A robot reducer's output turns on one row of crossed rollers. You design the fixed ring round them, in one piece. Datum: its joint face on the housing, z = 0, output upward.

- Housing: 55 H6 bore below z = 0, its mouth recessed 57.7 mm across and 0.75 mm deep for a 55 x 1 O-ring; twelve M3 x 18 cap screws from above on a 64 mm circle, first at 15°, with washers 5.8 mm across and 0.4 mm thick; tapped 7 mm deep from z = 0.
- Rollers: 38, 4 mm thick and 3.9 mm long with 0.3 mm chamfers, at 45° by turns, on a 50 mm circle at z = 5. They go in through a radial hole at 0°, closed by a plug with a 2.5 x 10 pin parallel to the axis, 31.5 mm from it.
- Shaft seal 45 x 55 x 4, on a track from z = 10 to 15.
- A flexing cup, 50.4 mm across at most above its teeth, turns below z = 0.
- The robot's bore is 72 mm; the driven link turns above z = 16.

Load: 9 kN axial with 90 Nm tilting. Greased. 3,000 yearly.

A ring in one piece has no joint running all round its raceway, but the rollers need a way in. A chamfered roller at 45° stands 5.2 mm high, so the loading hole is 5.5 mm.

100Cr6 takes the hardness that line contact needs. The ring is forged, turned and drilled soft, induction hardened at the raceway only, then ground with the plug pinned in. The 90° V has a small relief at its root for the wheel.

The body is 70 mm across and 12 mm high. Screw heads then end at z = 15.4, below the link, and the screws reach 5.6 mm into the housing. The seal's rim is 58 mm across, which just clears the washers, and its seat lets the seal lie 0.3 mm below the edge. The washers reach from 58.2 to 69.8 mm across. A 0.8 mm chamfer on the body's top edge would leave them 0.7 mm over the edge, and a 0.5 mm radius at the rim's foot would run 0.1 mm under them. So the chamfer is 0.1 mm and that radius 0.3 mm: the flat runs from 58 to 69.8 mm, and the washers lie wholly on it.

A 6 mm spigot centres the ring. Its bore flares from 51 to 53 mm, to give the cup room. A tapped hole above the plug's pin lets a punch drive it out.

The part in FreeCAD (millimetres):

```python
"""Outer ring."""

import FreeCAD as App
import Part
from FreeCAD import Vector
from math import cos, radians, sin, sqrt

LEAD = 0.5  # lead-in chamfers
EDGE = 0.3  # broken edges
MOUTH = 0.2  # chamfer round the joint face
ROOT_R = 0.5  # radius at a turned shoulder
PILOT_PLAY = 0.01  # comes off each ground spigot
FIRST_HOLE = 15  # degrees to the first ring screw
BODY_D = 70
CAVITY_D = 55  # the housing's bore, H6, centres the ring
SCREW_CIRCLE = 64
RING_SCREWS = 12
RING_H, RIM_D, RIM_H, RING_CHAMFER = 12, 58, 3.5, 0.1  # a larger chamfer would run under the washers
UNDERCUT_D, UNDERCUT_H, UNDERCUT_R = 57.4, 1, 0.3  # at the foot of the rim; the radius ends short of the washers
RING_HOLE_D = 3.4
RING_SPIGOT_D, RING_SPIGOT_H = CAVITY_D - PILOT_PLAY, 6
CUP_ROOM_D = 53  # the spigot's bore flares to this, round the flexing cup
SEAL_D = 55
SEAL_SUNK = 0.3
SEAL_W = 4
SEAL_SEAT_Z = RING_H + RIM_H - SEAL_SUNK - SEAL_W
RACE_D, RACE_Z = 50, 5
ROLLER_D = 4
RACE_PLAY = 0.01  # rollers are chosen by size to take it up, with a light preload
RACE_GAP = 0.5  # from the roller circle to each ring
RING_BORE = RACE_D + 2 * RACE_GAP
VEE = (ROLLER_D + RACE_PLAY) / sqrt(2)  # from the roller circle to the root of a 90 degree raceway
RELIEF_W, RELIEF_H = 0.9, 0.1  # grinding relief at the root
PLUG_D = 5.5
PIN_CIRCLE, SHOULDER_THREAD = 63, 3  # a punch through this tapped hole drives the plug's pin out
PIN_D, PIN_L, PIN_GRIP = 2.5, 10, 0.02  # ring and plug are reamed so much under, and the plug goes back as it was ground


def polar(r, angle):
    return r * cos(radians(angle)), r * sin(radians(angle))


def angles(count, first=0):
    return [first + 360 * k / count for k in range(count)]


def spots(circle, count, first=0):
    """The centres of a hole circle."""
    return [polar(circle / 2, a) for a in angles(count, first)]


RING_SCREW_SPOTS = spots(SCREW_CIRCLE, RING_SCREWS, FIRST_HOLE)
PIN_SPOT = (PIN_CIRCLE / 2, 0)


def half_section(corners):
    """A face to revolve about z, from corners (diameter, z). A third number chamfers the corner, or rounds it if negative.

    Rounded corners must be square.
    """
    points = [Vector(c[0] / 2, 0, c[1]) for c in corners]
    starts, ends, bends = [], [], []
    for k, c in enumerate(corners):
        p = points[k]
        size = c[2] if len(c) == 3 else 0
        back = (points[k - 1] - p).normalize() * abs(size)
        ahead = (points[(k + 1) % len(points)] - p).normalize() * abs(size)
        start, end = p + back, p + ahead
        if size > 0:
            bend = Part.LineSegment(start, end).toShape()
        elif size < 0:
            middle = p + (back + ahead) * (1 - 1 / sqrt(2))
            bend = Part.Arc(start, middle, end).toShape()
        else:
            bend = None
        starts.append(start)
        ends.append(end)
        bends.append(bend)
    edges = []
    for k, bend in enumerate(bends):
        edges.append(Part.LineSegment(ends[k - 1], starts[k]).toShape())
        if bend:
            edges.append(bend)
    return Part.Face(Part.Wire(edges))


def raceway(side, height):
    """Corners of a V raceway with its relief, upward; side is 1 in the outer ring and -1 on the output ring."""
    flank = [(RACE_GAP, VEE - RACE_GAP), (VEE - RELIEF_W / 2, RELIEF_W / 2), (VEE + RELIEF_H, RELIEF_W / 2)]
    return [(RACE_D + 2 * side * r, height + z) for r, z in [(r, -z) for r, z in flank] + flank[::-1]]


def rim_undercut():
    """Corners of the undercut at the foot of the seal rim, downward."""
    return [(RIM_D, RING_H + UNDERCUT_H), (UNDERCUT_D, RING_H + 0.6 * UNDERCUT_H), (UNDERCUT_D, RING_H, -UNDERCUT_R)]


top = RING_H + RIM_H
ring = half_section([
    (RING_BORE, 0), (CUP_ROOM_D, -RING_SPIGOT_H), (RING_SPIGOT_D, -RING_SPIGOT_H, LEAD), (RING_SPIGOT_D, 0, -ROOT_R),
    (BODY_D, 0, MOUTH), (BODY_D, RING_H, RING_CHAMFER), *rim_undercut()[::-1], (RIM_D, top, EDGE),
    (SEAL_D, top, EDGE), (SEAL_D, SEAL_SEAT_Z, -ROOT_R), (RING_BORE, SEAL_SEAT_Z, EDGE), *raceway(1, RACE_Z)[::-1],
]).revolve(Vector(0, 0, 0), Vector(0, 0, 1), 360)

# loading hole; its countersink runs on past the ring
sink_x = BODY_D / 2 - EDGE
loading_hole = Part.makeCylinder(PLUG_D / 2, sink_x, Vector(0, 0, RACE_Z), Vector(1, 0, 0))
countersink = Part.makeCone(PLUG_D / 2, PLUG_D / 2 + 2 * EDGE, 2 * EDGE, Vector(sink_x, 0, RACE_Z), Vector(1, 0, 0))
ring = ring.cut(loading_hole.fuse(countersink))

for x, y in RING_SCREW_SPOTS:
    ring = ring.cut(Part.makeCylinder(RING_HOLE_D / 2, RING_H, Vector(x, y, 0)))

ring = ring.cut(Part.makeCylinder((PIN_D - PIN_GRIP) / 2, RING_H, Vector(*PIN_SPOT, 0)))
ring = ring.cut(Part.makeCylinder(SHOULDER_THREAD / 2, RING_H - PIN_L, Vector(*PIN_SPOT, PIN_L)))

result = ring
Part.show(result)
```
